- Job: hold the ball bearing that steadies the free end of a lead screw under a deck plate.
- The screw is 8 mm in diameter and turns at about 340 rpm. Its motor takes all thrust. The bearing sees only the screw's weight and some whip, a few newtons.
- Bearing: 608, 8 x 22 x 7 mm. Its outer ring must not creep. The screw slides through its bore and ends 6 mm beyond it.
- Datum: the screw's axis. The deck's underside lies 22 mm above it and has two blind M3 threads, 4.5 mm deep, 24.5 mm to each side.
- Room: the deck is 17 mm long here, measured along the screw. Posts stand 57 mm to each side, and the floor is 23 mm below the axis.
- Dry laboratory, with an occasional splash.
- Quantity: 200 a year.

The load is tiny, so the place of the bore decides the shape. I mill the block from 6061 plate, 10 mm thick, and bore the seat in the same set-up as the outline. The bore's height over the deck face then doesn't depend on a second clamping.

The seat is 7 mm deep and bored to 21.985 mm, a light press that keeps the outer ring from creeping. Behind it a 3 mm lip with an 18 mm hole stops the ring and lets the screw's end through. At least 4 mm of metal is left round the bearing.

Two ears reach out to the deck's threads. They are 8.5 mm thick, so a stock M3 x 12 screw enters the thread by 3.5 of its 4.5 mm. The inner corners have a radius of 6.5 mm, which ends just short of the screw heads. The screws have 0.2 mm of play all round, so the block can settle on the screw before it is tightened.

CAD program (FreeCAD, mm):

```python
"""Bearing block. The screw's axis is the z axis, the deck lies toward +y, and the bearing goes in from the face at z = 0. DECK_Z and SCREW_Z are heights above the bench."""

import FreeCAD as App
import Part
from FreeCAD import Vector

SIDES = (-1, 1)
DECK_Z = 68
CLEARANCE = {3: 3.4, 4: 4.5, 5: 5.5}
LEAD_IN, EDGE_BREAK = 0.4, 0.3
BEARING_D = 22
BEARING_W = 7
BEARING_RELIEF = 18
BEARING_SEAT = BEARING_D - 0.015
DECK_T = 8
SCREW_Z = 38
BEARING_BLOCK_T = 10
SCREW_DROP = DECK_Z - DECK_T - SCREW_Z
EAR_T = 8.5
BEARING_BLOCK_SIDE = [(15, -15, 8), (15, SCREW_DROP - EAR_T, 6.5), (29.5, SCREW_DROP - EAR_T, 1), (29.5, SCREW_DROP, 0)]
BEARING_BLOCK_OUTLINE = BEARING_BLOCK_SIDE + [(-x, y, r) for x, y, r in BEARING_BLOCK_SIDE[::-1]]
BEARING_SCREW_X = 24.5
DOWN = Vector(0, 0, -1)
REAR = Vector(0, 1, 0)


def outline(corners, z=0):
    """A face at height z through square corners (x, y, radius)."""
    points = [Vector(x, y, z) for x, y, r in corners]
    arcs, ends = [], []
    for i, (x, y, r) in enumerate(corners):
        p = points[i]
        to_last = (points[i - 1] - p).normalize()
        to_next = (points[(i + 1) % len(points)] - p).normalize()
        start, end = p + to_last * r, p + to_next * r
        ends.append((start, end))
        if r:
            inward = to_last + to_next
            middle = p + inward * r - inward.normalize() * r
            arcs.append(Part.Arc(start, middle, end).toShape())
        else:
            arcs.append(None)
    edges = []
    for i, arc in enumerate(arcs):
        edges.append(Part.LineSegment(ends[i - 1][1], ends[i][0]).toShape())
        if arc:
            edges.append(arc)
    return Part.Face(Part.Wire(edges))


def blank(corners, thickness):
    """A milled plate under z = 0, with the edges of both faces broken."""
    plate = outline(corners, -thickness).extrude(Vector(0, 0, thickness))
    return plate.makeChamfer(EDGE_BREAK, [e for e in plate.Edges if e.BoundBox.ZLength < 0.01])


def seat(d, depth, lead_in=LEAD_IN):
    """A bore with a lead-in."""
    bore = Part.makeCylinder(d / 2, depth, Vector(0, 0, 0), DOWN)
    return bore.fuse(Part.makeCone(d / 2 + lead_in, d / 2, lead_in, Vector(0, 0, 0), DOWN))


EAR_HOLES = [Vector(s * BEARING_SCREW_X, SCREW_DROP, -BEARING_BLOCK_T / 2) for s in SIDES]

block = blank(BEARING_BLOCK_OUTLINE, BEARING_BLOCK_T)
block = block.cut(seat(BEARING_SEAT, BEARING_W))
block = block.cut(Part.makeCylinder(BEARING_RELIEF / 2, BEARING_BLOCK_T + 1, Vector(0, 0, 0), DOWN))
for at in EAR_HOLES:
    block = block.cut(Part.makeCylinder(CLEARANCE[3] / 2, EAR_T, at, REAR * -1))

result = block
Part.show(result)
```
